The floor of a 26 kg bench autosampler joins feet, case and chassis. In mm, x runs rearward from the front face, y left from the middle, z up from the bench.
- Drops into a powder-coated plinth: floor z 9.5, side walls y ±153.5, x 23.4 to 480.
- Feet: M3 at x 60/440, y ±125.
- M3 case screws, right: x 31.5/141.5/251.5/361.5 at z 64, 443.5 at z 38.5, 471.5 at z 31. Left: x 31.5/141.5/251.5/361.5/471.5 at z 31.
- M3 screws pass up to panels at x 31.5/409/469.5, y ±100, and brackets at x 254/286, y −2/40.
- M3 tray posts: (100, −142), (320, −142), (320, −23), (80, 57).
- Clear a 13 mm elbow at (372, −45) and 10.8 mm plug barbs, right, x 336.5/363, z 35.5.
- End panels' side flanges start at z 72.5.
- Conducts to the earthed chassis.
- 200 a year.

Feet, case screws and panels all need threads or holes in one floor and two side walls, so I fold a single channel from laser-cut 1.5 mm galvanised sheet. The zinc stays unpainted, so unpainted panels that stand on it make metal contact for the earth.

The channel is 306.7 mm wide, which leaves 0.15 mm a side for the plinth's powder. Its walls rise to z 72: 8 mm above the highest case screws and 0.5 mm below the end panels' flanges. The ends stay open, as the panels close them.

A 1.5 mm sheet is too thin to tap well, so 15 holes of 4.2 mm take clinch nuts for case and feet, and four more take the tray's posts. Ten 3.4 mm holes let the floor screws through. Each foot carries 26 x 9.81/4 = 64 N.

The elbow gets an 18 mm hole, 2.5 mm clear all round. The plug barbs get 14 mm holes, so the plugs snap into the plinth alone.

CAD program (CadQuery, mm):

```python
"""Base pan."""

import cadquery as cq

T, THICK = 1.5, 2  # the pan's sheet, bent at an inside radius of one thickness, and the brackets' sheet
DEPTH = 480
HALF = 155
FOOT = 8
BEZEL = 23
SEAM = 0.4
INNER, PAINT = HALF - T, 0.15
NEST = INNER - PAINT  # pan and panels leave room for the powder coat
SCREW_X = [31.5 + 110 * i for i in range(5)]
SCREW_HIGH = 64
SCREW_LOW = 31
M3_HOLE = 3.4
CLINCH_HOLE = 4.2
PLUG_X, PLUG_Z, PLUG_HOLE = (336.5, 363), 35.5, 10
PAN_TOP = 72
BULKHEAD_X = 398
VALVE_BACK = -36
VALVE_X = 270
VALVE_Y = -50
GEAR_FACE = -80

LEAK_OUTLET = (372, -45)
TO_PAN_RIGHT = [(SCREW_X[0], SCREW_HIGH), (SCREW_X[1], SCREW_HIGH), (SCREW_X[-1], SCREW_LOW)]
TO_PAN_LEFT = [(x, SCREW_LOW) for x in SCREW_X]
HATCH_TO_PAN = [(SCREW_X[2], SCREW_HIGH), (SCREW_X[3], SCREW_HIGH), (443.5, 38.5)]
FEET = [(x, y) for x in (60, 440) for y in (-125, 125)]
UNDER_FRONT, UNDER_BULKHEAD, UNDER_REAR = ([(x, y) for y in (-100, 100)] for x in (SCREW_X[0], BULKHEAD_X + 11, SCREW_X[-1] - 2))
BRACKET_Y = (VALVE_Y - VALVE_BACK, VALVE_Y - GEAR_FACE - THICK)
UNDER_VALVE = [(VALVE_X + x, y + 12) for y in BRACKET_Y for x in (-16, 16)]
FLOOR_SCREWS = UNDER_FRONT + UNDER_BULKHEAD + UNDER_REAR + UNDER_VALVE
LEAK_POSTS = [(100, -142), (320, -142), (320, -23), (80, 57)]


def trough(half, bottom, r):
    """A block with its two long bottom edges rounded."""
    start = BEZEL + SEAM
    return (
        cq.Workplane("XY", origin=(start, 0, bottom))
        .box(DEPTH - start, 2 * half, PAN_TOP - bottom, centered=(False, True, False))
        .edges("|X and <Z")
        .fillet(r)
    )


def drills(side, places, d, depth=6):
    return side.pushPoints(places).circle(d / 2).extrude(depth)


under = cq.Workplane("XY", origin=(0, 0, FOOT))
right_side = cq.Workplane("XZ", origin=(0, 6 - HALF, 0))
left_side = cq.Workplane("XZ", origin=(0, HALF, 0))

base = trough(NEST, FOOT + T, 2 * T).cut(trough(NEST - T, FOOT + 2 * T, T))
base = (
    base.cut(drills(right_side, TO_PAN_RIGHT + HATCH_TO_PAN, CLINCH_HOLE))
    .cut(drills(left_side, TO_PAN_LEFT, CLINCH_HOLE))
    .cut(drills(under, FEET + LEAK_POSTS, CLINCH_HOLE))
    .cut(drills(under, FLOOR_SCREWS, M3_HOLE))
    .cut(drills(right_side, [(x, PLUG_Z) for x in PLUG_X], PLUG_HOLE + 4))
    .cut(drills(under, [LEAK_OUTLET], 18))
)

result = base
```
